This part carries the works of a 28 g indoor quadcopter and is its landing gear. Datum: craft centre, x tailward, z = 0 at the motors' lower faces.

- Motors: four, 6.0 × 15 mm, at (±22, ±29.5); two 0.6 mm leads run from each lower face to the board.
- Propellers: 17 mm radius; hubs from z 16.4, blades from 17.2.
- Cell: 32 × 17.5 × 6 mm, central.
- Board: underside z 22.6; 1.2 mm locating holes at (-19.6, 0), (23, 4.8). Four motor sockets, 4.25 mm wide, hang under it to z 19.2 at x ±2.6, their backs at y ±10.35.
- Cover: rim z 18. Its ears, 18.3 mm from each motor axis and 120° either side of the inward line at 46° to x, have eyes 1.7 × 1.1 mm. Bosses for 1.4 × 5 screws end at z 23.4 at (±23, 0) and z 18.3 at (0, ±21.5). On each inward line a fork with a 2.7 mm slot straddles the arm.
- Through the underside: 1.5 mm switch knob, 2 mm travel along x, at (-21.8, 5.8); socket 5.9 × 4.5 at (-21.8, -5.25).

Landing: 5 N a foot. 200,000 a year.

Four motors, a cell and a board have to hang together at very low weight and survive hard landings, so I mould one piece in polypropylene with walls of about 0.9 mm. A 0.8 mm deck surrounds a 33 × 18.2 mm bay for the cell.

From it, a deep arm runs to each motor cup, and two struts climb from the cup to the cover's ears. Each strut's tip is 1.5 mm wide and catches 0.8 mm in its eye.

The cup's bore is drafted, so four crush ribs at 5.91 mm do the gripping on the 6.0 mm can. Windows below leave a 3.8 mm strap as the foot, with a trough under the motor for its leads. These pass behind a barbed hook and along a 0.8 mm groove under the arm, away from the blades.

Hollow towers take the end screws and support the board; two pins locate it. The lead exit cuts one wall of the arm, so the 5 N landing must be tested there.

The part in CadQuery (millimetres):

```python
"""Lower frame."""

import math
import cadquery as cq

ROTOR_X, ROTOR_Y = 22, 29.5
CORNERS = [(1, -1), (-1, -1), (-1, 1), (1, 1)]  # rotors 1 to 4; 1 and 3 turn anticlockwise
ROTORS = [(sx * ROTOR_X, sy * ROTOR_Y) for sx, sy in CORNERS]
WALL = 0.9
RING_R, BORE_R = 20.5, 18.3
RIM_Z = 18
NOSE_X, NOSE_R, TAIL_X, TAIL_R = 27.6, 7, 29.4, 10
SPINE_TOP = 29.2
ROOM_X, ROOM_Y = 35, 29  # the hollow ends where the rings begin
END_SCREW_X, SIDE_SCREW_Y = 23, 21.5
END_SEAT_Z, SIDE_SEAT_Z = 21.4, 16.4
CLEAR_D = 1.6
BOSS_D = 3
WELL_D = 3.2
ARM_ANGLE, STRUT_TURN = 46, 120  # the arm's angle to the spine; the struts stand a third of a turn from it
POD_R, POD_TOP, POD_FLOOR, FOOT_Z = 4, 15.9, 0, -3
POD_BORE, POD_DRAFT, POD_MOUTH = 6.04, 0.55, 0.3
POD_GRIP, RIB_D, RIB_LAND, RIB_ANGLES = 5.91, 1.2, 2.8, (50, 130, 230, 310)  # four crush ribs above the windows grip the 6 mm can
WINDOW_TOP, STRAP_W, FOOT_EDGE = 7, 3.8, 2.4
LEAD_WAY, LEAD_WAY_FLOOR, LEAD_WAY_H = 3.2, 1.7, 2.2  # a trough across the foot leads from under the motor to the windows
SPOKE_Z, SPLIT_Z, SPOKE_R = 12, 17.5, 18.5  # arms and struts climb from the pod to the ring
STRUT_D, STRUT_ROOT, ARM_W, ARM_OVER, ARM_UNDER, ARM_HEEL, ARM_REACH = 1.3, 1.7, 2.5, 0.5, 4, 22, 28
STRUT_HEAD, HEAD_L, HEAD_PLAY = 2.8, 1.3, 0.15  # a strut's head props its ear
TIP_W, TIP_H, TIP_CATCH, TIP_LEAD = 1.5, 1, 0.8, 0.4  # its tip snaps into the ear's eye
HOOK_R, HOOK_L, HOOK_GAP, HOOK_THROAT, HOOK_OVER, HOOK_UNDER = 5.6, 4.4, 1, 0.45, 0.4, 0.9
GROOVE_W, GROOVE_ROOF, GROOVE_SPAN = 0.8, 1, (4.8, 26)  # the leads lie in the arm's underside
PIP_D, PIP_L, PIP_PROUD, PIP_PLACES = 0.8, 1.5, 0.15, (12.5, 16.5)  # pairs of pips narrow the groove's mouth to less than a lead
EXIT_SPAN, EXIT_W = (19.6, 23.6), 1.2  # where the leads leave the groove and rise through the deck
DOT_D = 1
DOT_H = 0.25
DOT_R = 12
DECK_Z, DECK_T, DECK_GAP = SPLIT_Z, 0.8, 0.2  # the deck closes the shell's hollow
DECK_TOP = DECK_Z + DECK_T
BAY_Z, BAY_PLAY, BAY_CORNER = 14.2, (1, 0.7), 0.5  # play along and across, for a pack 0.5 over size
FLOOR_Z = BAY_Z + WALL
SHIELD_L, SHIELD_T, SHIELD_TOP = 11, 0.85, 21.2  # a wall on each side of the bay keeps the pouch off the motors' sockets
GATE_PAD, GATE_PAD_H, SPRUE_D, DRILL_POINT = 4.4, 0.6, 2.4, 118  # the sprue is drilled off a pad in the belly's middle
RESTS, REST_D, PIN_D, PIN_L = [(-19.6, 0), (END_SCREW_X, 4.8), (END_SCREW_X, -4.8)], 2.2, 1, 1.2  # the first two carry a pin
BOARD_Z = 22.6
CELL_L = 32
CELL_W = 17.5
SWITCH_AT = (-21.8, 5.8)
SWITCH_TRAVEL = 2
KNOB_W = 1.5
CHARGE_AT = (-21.8, -5.8)
CHARGE_BODY = (5.9, 4.5, 6)
OPENING_PLAY = 0.2
CHARGE_ROW = 1.7  # the pins of a B2B-PH-K stand so far from its slotted wall
CHARGE_OFFSET = CHARGE_BODY[1] / 2 - CHARGE_ROW  # from the pins to the middle of the body


def slope(degrees):
    return math.tan(math.radians(degrees))


def polar(centre, radius, degrees):
    return (centre[0] + radius * math.cos(math.radians(degrees)), centre[1] + radius * math.sin(math.radians(degrees)))


def post(d, z0, z1, draft=1.0, at=(0, 0)):
    """A round post or core pin, d across at z0, that narrows toward z1."""
    high, base, way = abs(z1 - z0), cq.Vector(*at, z0), cq.Vector(0, 0, 1 if z1 > z0 else -1)
    if draft:
        return cq.Workplane(obj=cq.Solid.makeCone(d / 2, d / 2 - high * slope(draft), high, base, way))
    return cq.Workplane(obj=cq.Solid.makeCylinder(d / 2, high, base, way))


def drafted(plan, z0, z1, draft=1.0):
    """A plan outline at z0, drawn up to z1 with draft."""
    return cq.Workplane("XY", origin=(0, 0, z0)).placeSketch(plan).extrude(z1 - z0, taper=draft)


def rounded(w, h, r, at=(0, 0)):
    """A rectangle with round corners, as a plan outline."""
    plan = cq.Sketch().push([at]).rect(w, h).reset()
    return plan.vertices().fillet(r).reset() if r else plan


def turned(*profile):
    """A round piece from its half section (r, z)."""
    return cq.Workplane("XZ").polyline(profile).close().revolve(360, (0, 0), (0, 1))


def arm_heading(sx, sy):
    """From a rotor's axis along its arm, toward the middle."""
    return math.degrees(math.atan2(-sy * math.sin(math.radians(ARM_ANGLE)), -sx * math.cos(math.radians(ARM_ANGLE))))


PODS = [cq.Location(cq.Vector(*at, 0), cq.Vector(0, 0, 1), arm_heading(*corner)) for at, corner in zip(ROTORS, CORNERS)]  # x runs along the arm
HOOK_SIDES = [-sx * sy for sx, sy in CORNERS]  # the side of each arm that faces the waist
END_SCREWS = [(s * END_SCREW_X, 0) for s in (-1, 1)]
SIDE_SCREWS = [(0, s * SIDE_SCREW_Y) for s in (-1, 1)]


def spoke_z(r):
    """Height of the struts' centre line, and of the arms' widest line, at this distance from a rotor's axis."""
    return SPOKE_Z + (SPLIT_Z - SPOKE_Z) * (r - POD_R) / (SPOKE_R - POD_R)


def across(r, half):
    """An upright section at r, from the corners (y, z) of one half."""
    return cq.Wire.makePolygon([cq.Vector(r, y, z) for y, z in half] + [cq.Vector(r, -y, z) for y, z in half[::-1]], close=True)


def along_arm(half, start, end):
    """A section, with heights from the arm's widest line, that climbs from start to the ring and runs on level to end."""
    knee = across(SPOKE_R, [(y, SPLIT_Z + z) for y, z in half])
    climb = cq.Solid.extrudeLinear(knee, [], cq.Vector(start - SPOKE_R, 0, spoke_z(start) - SPLIT_Z))
    level = cq.Solid.extrudeLinear(knee, [], cq.Vector(end - SPOKE_R, 0, 0))
    return cq.Workplane(obj=climb).union(level)


def arm():
    """A deep blade, whose lower edge rises to the bay's under the deck."""
    half, low, heel = ARM_W / 2, SPLIT_Z - ARM_UNDER, BAY_Z + 0.2
    beam = along_arm([(half - ARM_UNDER * slope(POD_DRAFT), -ARM_UNDER), (half, 0), (half - 0.15, ARM_OVER)], POD_R - 0.7, ARM_REACH)
    below = (
        cq.Workplane("XZ")
        .polyline([(SPOKE_R, low), (ARM_REACH + 1, low - 1), (ARM_REACH + 1, heel), (ARM_HEEL, heel)])
        .close()
        .extrude(ARM_W, both=True)
    )
    return beam.cut(below)


def lead_groove(side):
    """The groove under an arm, less its pips, and the gap in its wall by which the leads leave."""
    uphill = cq.Vector(1, 0, spoke_z(1) - spoke_z(0)).normalized()
    groove = along_arm([(GROOVE_W / 2 + ARM_UNDER * slope(POD_DRAFT), -ARM_UNDER - 0.3), (GROOVE_W / 2, -GROOVE_ROOF)], *GROOVE_SPAN)
    for r in PIP_PLACES:
        for s in (1, -1):
            start = cq.Vector(r, s * (GROOVE_W / 2 - PIP_PROUD + PIP_D / 2), spoke_z(r) - ARM_UNDER + 0.5) - uphill * (PIP_L / 2)
            groove = groove.cut(cq.Solid.makeCylinder(PIP_D / 2, PIP_L, start, uphill))
    gap = rounded(EXIT_SPAN[1] - EXIT_SPAN[0], ARM_W / 2 + 0.4, 0, (sum(EXIT_SPAN) / 2, side * (ARM_W / 4 + 0.2)))
    return groove.union(drafted(gap, BAY_Z - 1, SPLIT_Z - GROOVE_ROOF - 0.1, 1))


def lead_hook(side):
    """A finger beside the arm, open toward the pod; the barb at its tip keeps the leads behind it."""
    flank, end = ARM_W / 2, HOOK_R + HOOK_L
    inner, outer = flank + HOOK_GAP, flank + HOOK_GAP + WALL
    corners = [(end, 0.8), (end, outer), (HOOK_R, outer), (HOOK_R, inner), (HOOK_R + 0.5, flank + HOOK_THROAT), (HOOK_R + 0.9, flank + HOOK_THROAT),
               (HOOK_R + 0.9, inner), (end - WALL, inner), (end - WALL, 0.8)]
    underside = cq.Wire.makePolygon([cq.Vector(r, side * y, spoke_z(r) - HOOK_UNDER) for r, y in corners], close=True)
    return cq.Workplane(obj=cq.Solid.extrudeLinear(underside, [], cq.Vector(0, 0, HOOK_UNDER + HOOK_OVER)))


def strut():
    """A round strut with the head that props its ear and the tip that lies in the eye, along x."""
    shoulder, tip = BORE_R - HEAD_PLAY, BORE_R + TIP_CATCH
    neck, high = shoulder - HEAD_L, STRUT_D / 2 + 0.15
    a, b = (cq.Vector(r, 0, spoke_z(r)) for r in (POD_R - 0.6, neck + 0.4))
    rod = cq.Solid.makeCone(STRUT_ROOT / 2, STRUT_D / 2, (b - a).Length, a, b - a)
    head = cq.Solid.makeLoft(
        [across(neck, [(TIP_W / 2, spoke_z(neck) - high), (TIP_W / 2, spoke_z(neck) + high)]),
         across(shoulder, [(STRUT_HEAD / 2, spoke_z(shoulder) - high), (STRUT_HEAD / 2, RIM_Z)])],
        True,
    )
    catch = (
        cq.Workplane("XZ")
        .polyline([(shoulder, RIM_Z - TIP_H), (tip, RIM_Z - TIP_H), (tip, RIM_Z - TIP_LEAD), (tip - TIP_LEAD, RIM_Z), (shoulder, RIM_Z)])
        .close()
        .extrude(TIP_W / 2, both=True)
    )
    return cq.Workplane(obj=rod).union(head).union(catch)


def pod_bore():
    """A plain socket with a lead-in: the end cap stands on two ledges, with the leads' trough between them, and four ribs grip the can."""
    mouth = POD_BORE + 2 * (POD_TOP - POD_FLOOR) * slope(POD_DRAFT)
    bore = post(POD_BORE, POD_FLOOR, POD_TOP + 1, -POD_DRAFT).rotate((0, 0, 0), (0, 0, 1), RIB_ANGLES[0])
    rib_at = ((POD_GRIP + RIB_D) / 2, 0)
    rib = post(RIB_D, POD_FLOOR, WINDOW_TOP + RIB_LAND, 0, rib_at).union(post(RIB_D, WINDOW_TOP + RIB_LAND, POD_TOP + 1, POD_DRAFT, rib_at))
    for angle in RIB_ANGLES:
        bore = bore.cut(rib.rotate((0, 0, 0), (0, 0, 1), angle))
    lead_in = turned((0, POD_TOP - 1), (POD_GRIP / 2 - 0.1, POD_TOP - 1), (mouth / 2 + POD_MOUTH / 2, POD_TOP), (mouth / 2 + POD_MOUTH / 2, POD_TOP + 1), (0, POD_TOP + 1))
    trough = (
        cq.Workplane("XY", origin=(0, 0, POD_FLOOR - LEAD_WAY_H))
        .rect(LEAD_WAY_FLOOR, STRAP_W + 0.3)
        .workplane(offset=LEAD_WAY_H)
        .rect(LEAD_WAY, STRAP_W + 0.6)
        .loft(ruled=True)
    )
    return bore.union(lead_in).union(trough)


def motor_pod(side):
    """A windowed motor cup on its foot, with its grooved arm, lead hook and struts."""
    foot_r = POD_R - (SPOKE_Z - FOOT_Z) * slope(0.6)
    profile = (
        cq.Sketch()
        .polygon([(0, FOOT_Z), (foot_r, FOOT_Z), (POD_R, SPOKE_Z), (POD_R - 0.04, POD_TOP), (0, POD_TOP), (0, FOOT_Z)])
        .vertices(cq.selectors.NearestToPointSelector((foot_r, FOOT_Z, 0)))
        .fillet(FOOT_EDGE)
        .reset()
    )
    cup = cq.Workplane("XZ").placeSketch(profile).revolve(360, (0, 0), (0, 1))
    # a window on each side leaves the strap that is the foot
    for s in (1, -1):
        cup = cup.cut(drafted(rounded(12, 4, 0, (0, s * (STRAP_W / 2 + 2))), FOOT_Z - 0.1, WINDOW_TOP, 1))
    cup = cup.union(arm()).union(lead_hook(side))
    for turn in (STRUT_TURN, -STRUT_TURN):
        cup = cup.union(strut().rotate((0, 0, 0), (0, 0, 1), turn))
    cup = cup.cut(pod_bore()).cut(lead_groove(side))
    if side < 0:
        cup = cup.union(post(DOT_D, spoke_z(DOT_R), spoke_z(DOT_R) + ARM_OVER + DOT_H, 5, (DOT_R, 0)))
    return cup


def make_deck():
    """The shell's hollow at its rim, less a gap all round, with a slot for the leads beside each arm."""
    inset = WALL + DECK_GAP
    base = cq.Workplane("XY", origin=(0, 0, DECK_Z))
    deck = base.rect(2 * (ROOM_X - DECK_GAP), 2 * (ROOM_Y - DECK_GAP)).extrude(DECK_T)
    deck = deck.cut(cq.Workplane("XY", origin=(0, 0, DECK_Z)).pushPoints(ROTORS).circle(BORE_R + inset).extrude(DECK_T))
    # a notch at nose and tail
    for sx, end, radius in ((-1, NOSE_X, NOSE_R), (1, TAIL_X, TAIL_R)):
        dx, dy = end + radius - ROTOR_X, -ROTOR_Y
        normal = math.degrees(math.atan2(dy, dx) + math.acos((RING_R + radius) / math.hypot(dx, dy)))
        on_ring, on_notch = polar((ROTOR_X, ROTOR_Y), RING_R - inset, normal), polar((end + radius, 0), -radius - inset, normal)
        notch = (
            cq.Workplane("XY", origin=(0, 0, DECK_Z))
            .moveTo(sx * on_ring[0], on_ring[1])
            .lineTo(sx * on_notch[0], on_notch[1])
            .threePointArc((sx * (end - inset), 0), (sx * on_notch[0], -on_notch[1]))
            .lineTo(sx * on_ring[0], -on_ring[1])
            .close()
            .extrude(DECK_T)
        )
        deck = deck.cut(notch)
    for place, side in zip(PODS, HOOK_SIDES):
        slot = rounded(EXIT_SPAN[1] - BORE_R, EXIT_W, 0.4, ((BORE_R + EXIT_SPAN[1]) / 2, side * (ARM_W + EXIT_W + 0.2) / 2))
        deck = deck.cut(cq.Workplane(obj=drafted(slot, DECK_Z, DECK_TOP, 0).val().moved(place)))
    return deck


def cell_bay(wall):
    """The room for the cell, or with a wall round and under it."""
    plan = rounded(CELL_L + BAY_PLAY[0] + 2 * wall, CELL_W + BAY_PLAY[1] + 2 * wall, BAY_CORNER + wall)
    return drafted(plan, FLOOR_Z - wall, DECK_TOP, -1)


def make_lower_frame():
    # the deck and the cell's closed bay
    frame = make_deck().union(cell_bay(WALL))
    pods = {side: motor_pod(side).val() for side in (1, -1)}
    for place, side in zip(PODS, HOOK_SIDES):
        frame = frame.union(cq.Workplane(obj=pods[side].moved(place)))
    frame = frame.cut(cell_bay(0))
    shield_y = (CELL_W + BAY_PLAY[1] + SHIELD_T) / 2 + 0.1
    for s in (1, -1):
        frame = frame.union(drafted(rounded(SHIELD_L, SHIELD_T, 0.3, (0, s * shield_y)), DECK_TOP, SHIELD_TOP, 0.6))
    frame = frame.union(post(GATE_PAD, BAY_Z, BAY_Z - GATE_PAD_H, 30))
    frame = frame.cut(turned((0, BAY_Z - GATE_PAD_H), (SPRUE_D / 2, BAY_Z - GATE_PAD_H), (0, BAY_Z - GATE_PAD_H + SPRUE_D / 2 / slope(DRILL_POINT / 2))))
    # a seat under the deck on each side takes a screw
    for at in SIDE_SCREWS:
        frame = frame.union(post(BOSS_D + 0.3, DECK_Z, SIDE_SEAT_Z, 1, at))
    # hollow towers, rests and two locating pins carry the board
    for at in END_SCREWS:
        frame = frame.union(post(WELL_D + 2 * WALL, DECK_TOP, BOARD_Z, 1, at))
    for at in RESTS:
        frame = frame.union(post(REST_D, DECK_TOP, BOARD_Z, 1, at))
    for at in RESTS[:2]:
        frame = frame.union(post(PIN_D, BOARD_Z, BOARD_Z + PIN_L, 3, at))
    for at in END_SCREWS:
        frame = frame.cut(post(WELL_D + 0.1, DECK_Z, END_SEAT_Z, 1, at))
    frame = frame.cut(cq.Workplane("XY").pushPoints(END_SCREWS + SIDE_SCREWS).circle(CLEAR_D / 2).extrude(SPINE_TOP))
    # the switch's knob and the charging socket stand out through the deck
    knob = rounded(KNOB_W + SWITCH_TRAVEL + 4 * OPENING_PLAY, KNOB_W + 4 * OPENING_PLAY, 0.3, SWITCH_AT)
    socket = rounded(CHARGE_BODY[0] + 2 * OPENING_PLAY, CHARGE_BODY[1] + 2 * OPENING_PLAY, 0.3, (CHARGE_AT[0], CHARGE_AT[1] + CHARGE_OFFSET))
    for opening in (knob, socket):
        frame = frame.cut(drafted(opening, DECK_Z, DECK_TOP, 0))
    return frame


result = make_lower_frame()
```
